Hydrogen at 0.8 bar, 1.5 at most, has to get from a plug-in cylinder to a valve. Your part takes the cylinder's spigot at its rear and slides in a 24 mm bore. Sizes are from its front face.

A 20 mm spring presses on the front face with 39 to 69 N. The regulator bears on the rear face at 49 mm; its spigot is 11.9 mm across and 16 mm long and carries two O-rings. A poppet inside the spigot opens when something holds it at 35 mm; for that we buy a self-sealing M3 x 35 screw, threaded right up to its head and entered from the front. The valve hangs below at 20 mm on an M5 stem, 5 mm long, with a 10 mm neck. On top, at 9 mm, an M3 x 5 screw limits the travel; its head runs in a 6 mm slot in the housing. One per aircraft, 100 a year.

Nearly everything is round about one axis, so I turn it from 6061-T6 bar: 23.8 mm across for 0.1 mm of play all round, and 49 mm long. Both ends are chamfered.

From the rear, a 12 mm socket 20 mm deep takes the spigot and its O-rings, with 4 mm to spare and a tapered lead-in for the seals. Gas at 1.5 bar pushes the spigot out with 0.15 x 113 = 17 N, less than half the spring's 39 N.

Beyond it an 8 mm chamber runs to 14 mm from the front. The M3 screw passes through the remaining metal, stands free in the chamber and holds the poppet open, so gas flows round it to the M5 port.

Two flats are milled 10.5 mm from the axis. The lower one, 12.7 mm wide, seats the valve's neck. The upper one seats the stop screw, whose blind M3 thread ends short of both the chamber and the centre screw, so it can't leak.

The model, in build123d:

```python
"""Manifold. Along z, with y down: the gas passes the pusher and leaves by the M5 port."""

from build123d import *

UP, DOWN = (Align.CENTER, Align.CENTER, Align.MIN), (Align.CENTER, Align.CENTER, Align.MAX)
CUT = Mode.SUBTRACT
PITCH = {3: 0.5, 4: 0.7, 5: 0.8}
TAP_DRILL = {3: 2.5, 4: 3.3, 5: 4.2}
MANIFOLD_D = 23.8
MANIFOLD_L = 49
MANIFOLD_FLAT = 10.5
GAS_SOCKET_D = 12
GAS_SOCKET_L = 20
GAS_ROOM_D = 8
GAS_ROOM_L = 35
STOP_AT = 9
PORT_AT = 20


def tapped(places, size, depth):
    """Cuts blind threads down from the places, with the tap drill's run-out."""
    with Locations(*places):
        Cylinder(size / 2, depth, align=DOWN, mode=CUT)
        Cylinder(TAP_DRILL[size] / 2, depth + 3 * PITCH[size], align=DOWN, mode=CUT)


def turned(profile):
    """A piece about z from its half section (radius, z)."""
    with BuildPart() as piece:
        with BuildSketch(Plane.XZ):
            Polygon(*profile, align=None)
        revolve(axis=Axis.Z)
    return piece.part


MANIFOLD_OUTSIDE = [(MANIFOLD_D / 2 - 0.5, MANIFOLD_L), (MANIFOLD_D / 2, MANIFOLD_L - 0.5), (MANIFOLD_D / 2, 0.8), (MANIFOLD_D / 2 - 0.8, 0)]
MANIFOLD_INSIDE = [(GAS_SOCKET_D / 2 + 0.8, MANIFOLD_L), (GAS_SOCKET_D / 2, MANIFOLD_L - 2), (GAS_SOCKET_D / 2, MANIFOLD_L - GAS_SOCKET_L), (GAS_ROOM_D / 2, MANIFOLD_L - GAS_SOCKET_L), (GAS_ROOM_D / 2, MANIFOLD_L - GAS_ROOM_L)]
STOP_SEAT, PORT_SEAT = Pos(0, -MANIFOLD_FLAT, STOP_AT) * Rot(90, 0, 0), Pos(0, MANIFOLD_FLAT, PORT_AT) * Rot(-90, 0, 0)
STOP_THREAD, STOP_FLAT, PORT_FLAT = 5.8, 9.525, 12.7

with BuildPart() as manifold:
    add(turned([(0, 0)] + MANIFOLD_OUTSIDE[::-1] + MANIFOLD_INSIDE + [(0, MANIFOLD_L - GAS_ROOM_L)]))
    Cylinder(1.5, MANIFOLD_L, align=UP, mode=CUT)  # M3, for the pusher
    for seat, width in ((STOP_SEAT, STOP_FLAT), (PORT_SEAT, PORT_FLAT)):
        with Locations(seat):
            Box(MANIFOLD_D, width, 3, align=UP, mode=CUT)
    tapped([STOP_SEAT], 3, STOP_THREAD)
    with Locations(PORT_SEAT):
        Cylinder(2.5, MANIFOLD_FLAT, align=DOWN, mode=CUT)

result = manifold.part
```
